The turning plate of a small robot arm sits on the base servo's horn and carries the shoulder servo. With the datum on the turning axis at the horn's upper face, the horn has four arms at 45° to the plate's sides, each with a hole 15 mm out that grips a 1.2 mm pin or takes a 1.7 mm screw with a 4.5 mm head. The servo's shaft, 2.2 mm below the datum, takes an M2.5 screw. The shoulder servo lies on its side on top: its case spans 12 to 45.5 mm to the right, and 21 mm in front to 19 mm behind. An upper arm swings past on a horn whose back is 51.8 mm to the right. The plate passes on 0.13 N m of tipping load. It must be light, as the stand is narrow. Dry room; one a year.

Lightness and a single copy point to ready-made 5 mm foam board, cut with a knife along a steel rule and drilled; a laser would melt back its polystyrene core and could set it alight. At 74 x 48 mm it weighs under 3 g.

It ends 43 mm to the right, so it supports all but 2.5 mm of the shoulder servo's case and stays 8.8 mm clear of the swinging arm's horn. To the left it runs 31 mm.

Screws in the horn's arms would foul the servo: a 4.5 mm head at 10.6 mm to the right reaches 12.9 mm, and the case starts at 12. I use 1.2 mm dowels from below, in blind holes 4 mm deep, which leave the top closed. The horn's own screw goes through the middle in a 2.7 mm hole, countersunk to 4.7 mm, so it keeps both horn and board on the shaft. It can't take the tipping load: 0.13 N m over the 12 mm to the ends of the horn's arms pulls with 11 N, which is 0.9 MPa under the head, and such foam crushes at a few tenths. Hot glue between horn and board takes that load, at about 0.1 MPa, helped by masking tape wound round both.

CAD program (build123d, mm):

```python
"""Platform."""

from build123d import *

BOARD_T = 5
STRIP_W = 48  # platform and both arms come from one strip
DRIVER_HOLE_D = 6  # lets the horn screws of shoulder and elbow through
PLATFORM_HOLE_D = 2.7
PLATFORM_SINK_D = 4.7
LINK_HOLE_D = 1.8
DOWEL_D = 1.2
DOWEL_DEPTH = 4
PLATFORM_BACK, PLATFORM_FRONT = 31, 43
STAR_REACH = 17
HORN_HOLE_END = 2
HORN_HOLE_PITCH = 2.2


def horn_holes(reach, angles, inward=0):
    """On each of these arms of a horn, the outermost hole, or one so many further in."""
    return [Rot(0, 0, angle) * Pos(reach - HORN_HOLE_END - inward * HORN_HOLE_PITCH, 0) for angle in angles]


STAR_ARMS = (45, 135, 225, 315)
STAR_FIXINGS = horn_holes(STAR_REACH, STAR_ARMS)


def strip(back, front, driver_hole=True):
    with BuildSketch() as outline:
        with Locations((-back, 0)):
            Rectangle(back + front, STRIP_W, align=(Align.MIN, Align.CENTER))
        if driver_hole:
            Circle(DRIVER_HOLE_D / 2, mode=Mode.SUBTRACT)
    return outline.sketch


def platform_outline():
    return strip(PLATFORM_BACK, PLATFORM_FRONT, driver_hole=False)


def link(outline, screws=(), dowels=()):
    """A piece of foam board, with holes that locate and clock its horn."""
    with BuildPart() as board:
        extrude(outline, amount=BOARD_T, dir=(0, 0, 1))
        for places, diameter, depth in ((screws, LINK_HOLE_D, BOARD_T), (dowels, DOWEL_D, DOWEL_DEPTH)):
            if places:
                with Locations(*[place * Rot(180, 0, 0) for place in places]):
                    Hole(diameter / 2, depth)
    return board.part


with BuildPart() as platform:
    add(link(platform_outline(), dowels=STAR_FIXINGS))
    with Locations((0, 0, BOARD_T)):
        CounterSinkHole(PLATFORM_HOLE_D / 2, PLATFORM_SINK_D / 2, counter_sink_angle=90)

result = platform.part
```
